Job: fix a pair of copper earthing blades to their shaft. Take the shaft's axis as datum, with x along the blades.

- Shaft 25 across, with an 8 mm cross pin square to x.
- Blades 31.75 wide and 6.35 thick, inner faces 41.3 apart, because further out they grip a bar of that width. Their centre line runs 14 to one side of the axis.
- Each blade has countersunk 8.1 holes at x = 30 and 58 for M8 screws that go right through.
- An M8 bonding screw, 12 long, must find a thread at x = 44 on the edge that lies furthest from the axis.

A spring throws the blades shut, and if one phase catches, its arm takes the full 250 N m. Fault current doesn't pass through this arm. Indoor air. 1,000 a year.

The blades set most of the shape. The arm is a block 41.3 thick, so both blades lie flat on it at their working distance, and its outer part is 31.75 high like the blades. It ends at x = 70, 12 past the second screw. Towards the shaft it grows into a hub that reaches 20 from the axis.

The two through holes are 8.1, a close fit, because the screws work in shear: 250,000 / 28 is about 9 kN each, shared by two blades. In the hub the cross pin bears on 7.5 a side, at about 130 MPa. That and the blows call for 42CrMo4.

The offset hub and rounded outline would mean much milling from solid, and 1,000 a year carry a wax tool. The bore is cast at 23 and reamed to 25. The bonding thread is 14 deep in the outer edge.

The model, in OpenSCAD:

```openscad
// Earthing arm. Investment casting.

$fn = 96;
eps = 0.01;

THREAD_PITCH = 1.25;  // M8
CLOSE_HOLE = 8.1;  // for an M8 that works in shear
SHAFT_D = 25;
CROSS_PIN = 8;
CRANK_HUB = 20;
BAR_WIDE = 41.275;
BLADE_WIDE = 31.75;
EARTH_OFFSET = 14;
EARTH_ARM_LONG = 70;
EARTH_SCREWS_AT = [30, 58];
EARTH_BOND_AT = 44;

bolt = 8;
depth = 14;
pad = 0;

inner = EARTH_OFFSET - BLADE_WIDE / 2;
outer = EARTH_OFFSET + BLADE_WIDE / 2 + pad;

function unit(v) = v / norm(v);
function xy(c) = [c[0], c[1]];

// The arc that rounds corner p, between its neighbours a and b.
function corner_arc(a, p, b, r) =
    let (
        u = unit(a - p),
        v = unit(b - p),
        half = acos(u * v) / 2,
        centre = p + unit(u + v) * r / sin(half),
        from = p + u * r / tan(half) - centre,
        start = atan2(from[1], from[0]),
        turn = 180 - 2 * half,
        way = cross(u, v) < 0 ? 1 : -1,
        steps = max(1, ceil($fn * turn / 360))
    )
    [for (i = [0 : steps])
        let (angle = start + way * turn * i / steps)
        centre + r * [cos(angle), sin(angle)]];

// A polygon through [u, v, corner radius].
module outline(corners) {
    n = len(corners);
    polygon([for (i = [0 : n - 1])
        each corner_arc(xy(corners[(i + n - 1) % n]), xy(corners[i]),
                        xy(corners[(i + 1) % n]), corners[i][2])]);
}

// Through holes along z.
module holes(diameter, places) {
    for (p = places)
        translate([p[0], p[1], 0])
            cylinder(d = diameter, h = BAR_WIDE + 2 * eps, center = true);
}

// A hole from the origin down the z axis.
module blind(diameter, depth) {
    translate([0, 0, -depth])
        cylinder(d = diameter, h = depth + eps);
}

module tapped(size, depth) {
    blind(size, depth);
    blind(round((size - THREAD_PITCH) * 10) / 10, depth + 3 * THREAD_PITCH);
}

module shaft_seat(pin = CROSS_PIN, at = 0) {
    holes(SHAFT_D, [[0, 0]]);
    translate([0, 0, at])
        rotate([90, 0, 0])
            cylinder(d = pin, h = 2 * CRANK_HUB + 2 * eps, center = true);
}

module earthing_arm_blank() {
    linear_extrude(height = BAR_WIDE, center = true)
        outline([
            [-CRANK_HUB, -CRANK_HUB, 19],
            [14, -CRANK_HUB, 15],
            [26, inner, 8],
            [EARTH_ARM_LONG, inner, 3],
            [EARTH_ARM_LONG, outer, 3],
            [22, outer, 10],
            [10, CRANK_HUB, 8],
            [-CRANK_HUB, CRANK_HUB, 19]
        ]);
}

difference() {
    earthing_arm_blank();
    holes(CLOSE_HOLE, [for (at = EARTH_SCREWS_AT) [at, EARTH_OFFSET]]);
    translate([EARTH_BOND_AT, outer, 0])
        rotate([-90, 0, 0])
            tapped(bolt, depth);
    shaft_seat();
}
```
